- Joins any standard gripper to the last reducer of a handling robot.
- z = 0 is the reducer's output face; the tool face lies at z 16. Angles are seen from the tool. Sizes in mm.
- Reducer: 40 spigot, 7 long; M8 threads on a 98 circle, every 30° from 45° to 345°; a hole for a 6 dowel at 15° on the same circle.
- Tool side, ISO 9409-1-125: eleven M10 and one 10 H7 pin hole on a 125 circle, every 30°, pin at 90°; an 80 H7 pilot recess; 160 outside.
- Load: 210 kg, centred 240 ahead of the tool face and 270 aside. That is up to 770 Nm at the reducer's face. Drive torque peaks at 1,300 Nm.
- Tools are changed often, in coolant mist.
- 2,000 a year.

Tool changes wear the M10 threads and the pin hole, so I use 42CrMo4 rather than aluminium. The disc is turned, then drilled, tapped and reamed in a jig, and blackened.

Two bores share its 16 mm: 40.03 mm on the reducer's spigot for 8 mm, then the tool's 80 mm recess for the other 8. The spigot is 7 mm long and stays 1 mm below the recess floor, so a tool's pilot has its full depth.

Eleven M8 screws sit in 14.5 mm counterbores with 7 mm of steel under their heads. The heads end 1 mm below the tool face. A reamed dowel hole takes the twelfth place.

The bending load adds at most 4 × 770 / (11 × 0.098) = 2.9 kN to a screw, small beside a preload near 27 kN. Friction carries 11 × 27 kN × 0.15 × 0.049 m = 2.2 kNm, against the 1.3 kNm peak.

The model, in CadQuery:

```python
"""Tool flange."""

import math
import cadquery as cq

TOOL_FLANGE_T = 16
LEAD = 0.5
TOOL_PCD, TOOL_RECESS = 125, 80
BORE, RECESS_FLOOR = 40.03, 8
OUT_PCD = 98
DOWEL_D, DOWEL_DEPTH = 6, 10

# The turned blank, with a lead-in at each open edge
outer, bore, recess = 160 / 2, BORE / 2, TOOL_RECESS / 2
flange = (
    cq.Workplane("XZ")
    .polyline([
        (bore + LEAD, 0),
        (outer - LEAD, 0),
        (outer, LEAD),
        (outer, TOOL_FLANGE_T - LEAD),
        (outer - LEAD, TOOL_FLANGE_T),
        (recess + LEAD, TOOL_FLANGE_T),
        (recess, TOOL_FLANGE_T - LEAD),
        (recess, RECESS_FLOOR),
        (bore + LEAD, RECESS_FLOOR),
        (bore, RECESS_FLOOR - LEAD),
        (bore, LEAD),
    ])
    .close()
    .revolve(360, (0, 0), (0, 1))
)

# Counterbores and fixing holes; the dowel takes the twelfth place
flange = (
    flange.faces(">Z").workplane(origin=(0, 0, 0))
    .polarArray(OUT_PCD / 2, 45, 300, 11)
    .cboreHole(9, 14.5, 9)
)

# Tool threads, and the pin hole at 90 degrees
flange = (
    flange.faces(">Z").workplane(origin=(0, 0, 0))
    .polarArray(TOOL_PCD / 2, 90, 360, 12)
    .hole(10)
)

# A reducer's own z runs against the flange's z, so its dowel at -15 lies at 15 seen from the tool.
dowel_angle = math.radians(15)
dowel_hole = (
    cq.Workplane("XZ")
    .polyline([
        (0, 0),
        (DOWEL_D / 2, 0),
        (DOWEL_D / 2, DOWEL_DEPTH),
        (0, DOWEL_DEPTH + DOWEL_D / 2 * math.tan(math.radians(31))),
    ])
    .close()
    .revolve(360, (0, 0), (0, 1))
    .translate((OUT_PCD / 2 * math.cos(dowel_angle), OUT_PCD / 2 * math.sin(dowel_angle), 0))
)

result = flange.cut(dowel_hole)
```
